- Last gear of a toy excavator's track drive: it turns the axle of one track's sprocket.
- Distances run outwards from the machine's middle plane.
- Driving pinion: 9 teeth, module 0.8, 20°, shifted by +0.4, teeth from 14.0 to 21.5 mm, axis 15.6 mm away. Ratio 30:9.
- A larger wheel on the pinion's shaft ends at 14.0 mm and overlaps this gear in side view.
- Axle: steel hexagon bar, 4 mm across flats, inner end at 16.2 mm. It must not turn or slip in the gear.
- Bearing: a split rib from 22.7 to 24.7 mm with a 7.15 mm bore, which carries the axle's inner end through this gear.
- Torque: 0.147 N m from the motor; 0.84 N m when a child leans on the track and shoves.
- Greased, some dust. 120,000 a year.

The shove sets the size: 0.84 N m at a 12 mm pitch radius is 70 N on the teeth. I make them 7.5 mm wide, from 14.5 to 22 mm, which clears the neighbouring wheel by 0.5 mm and leaves 7 mm in mesh, so 10 N per millimetre. The pinion is shifted outward on standard centres, so these 30 teeth are shifted inward by the same 0.4.

That thins them to 1.14 mm at the root. With sharp corners the shove would bend them there at a lever of 1.36 mm: 6 × 10 × 1.36 / 1.14² = 63 MPa. Acetal yields at about 65 MPa, so a tooth could crack at its corner. The roots are therefore rounded to 0.3 mm. The weakest section then lies 0.18 mm higher, where a tooth is 1.19 mm thick: 6 × 10 × 1.18 / 1.19² = 50 MPa. The rounding ends 0.29 mm above the root and so clears the pinion's tips, which pass at 0.36 mm.

It is moulded in acetal, which runs well in the ABS rib. A solid blank would sink and pull the teeth out of round, so a recess leaves a rim of about 2 mm, a 2.4 mm web and a 9 mm hub.

The hexagon seat is 0.04 mm under the bar over 6 mm of grip, then opens with draft toward its mouth. The hub goes on as a 7 mm journal through the rib, and a 9 mm collar stops 0.2 mm short of it.

CAD program (CadQuery, mm):

```python
"""Axle gear. z points outwards from the inner face of the teeth, which lies 14.5 mm from the machine's middle plane."""

import math
import cadquery as cq

DRAFT = 1.0
FINE = 0.6
PLAY = 0.2
TIGHT = 0.04
OUT_MODULE = 0.8
BACKLASH = 0.12
AXLE_GEAR = 30
TRACK_SHIFT = 0.4
TRACK_FACE = 7.5
ROOT_R = 0.3  # sharp roots would bring the teeth close to yield when the track is shoved
AXLE_AF = 4
AXLE_SEAT = 1.7
AXLE_GRIP = 6
AXLE_GEAR_Y = 14.5
GEAR_HUB = 7
BEARING_RIB = (22.7, 24.7)


def polar(r, angle):
    return r * math.cos(math.radians(angle)), r * math.sin(math.radians(angle))


def teeth(module, count, shift=0):
    """Involute teeth of 20 degrees, one of them on +x; teeth that are shifted outward are topped by half their shift."""
    pitch, pressure = module * count / 2, math.radians(20)
    base, tip, root = pitch * math.cos(pressure), pitch + module * (1 + min(shift, shift / 2)), pitch - module * (1.25 - shift)

    def involute(r):
        a = math.acos(min(base / r, 1))
        return math.tan(a) - a

    def point(k, r, side):
        half = (math.pi / 2 + 2 * shift * math.tan(pressure) - BACKLASH) / count + involute(pitch) - involute(r)
        return polar(r, 360 * k / count + side * math.degrees(half))

    profile = cq.Workplane("XY").moveTo(*point(0, root, -1))
    for k in range(count):
        if k > 0:
            profile = profile.lineTo(*point(k, root, -1))
        profile = (
            profile.lineTo(*point(k, base, -1))
            .threePointArc(point(k, pitch, -1), point(k, tip, -1))
            .lineTo(*point(k, tip, 1))
            .threePointArc(point(k, pitch, 1), point(k, base, 1))
            .lineTo(*point(k, root, 1))
        )
    return profile.close()


def narrowing(height, draft):
    return height * math.tan(math.radians(draft))


gear = (
    teeth(OUT_MODULE, AXLE_GEAR, -TRACK_SHIFT)
    .extrude(TRACK_FACE)
    .edges("|Z")
    .filter(lambda e: math.hypot(e.Center().x, e.Center().y) < OUT_MODULE * (AXLE_GEAR / 2 - 1))  # only the roots lie so far in
    .fillet(ROOT_R)
)

# The hollow under the web
web = TRACK_FACE - 2.4
gear = gear.cut(cq.Workplane("XY").circle(17 / 2).extrude(web, taper=DRAFT))

# The hub, with a shoulder toward the bearing
top = 11
shoulder = BEARING_RIB[0] - AXLE_GEAR_Y - PLAY
hub = (
    cq.Workplane("XZ")
    .polyline([
        (0, 0),
        (GEAR_HUB / 2 + 1 - narrowing(web, FINE), 0),
        (GEAR_HUB / 2 + 1, web),
        (GEAR_HUB / 2 + 1, shoulder),
        (GEAR_HUB / 2 - narrowing(shoulder - TRACK_FACE, FINE), shoulder),
        (GEAR_HUB / 2 - narrowing(top - TRACK_FACE, FINE), top),
        (0, top),
    ])
    .close()
    .revolve(360, (0, 0, 0), (0, 1, 0))
)
gear = gear.union(hub)

# A hexagon that is tight on the axle at its bottom, and drafted from there to its mouth
grip = AXLE_SEAT + AXLE_GRIP
corners = 2 * (AXLE_AF - TIGHT) / math.sqrt(3)
gear = gear.cut(cq.Workplane("XY", origin=(0, 0, AXLE_SEAT)).polygon(6, corners).extrude(AXLE_GRIP))
gear = gear.cut(cq.Workplane("XY", origin=(0, 0, grip)).polygon(6, corners).extrude(top - grip, taper=-FINE))

result = gear
```
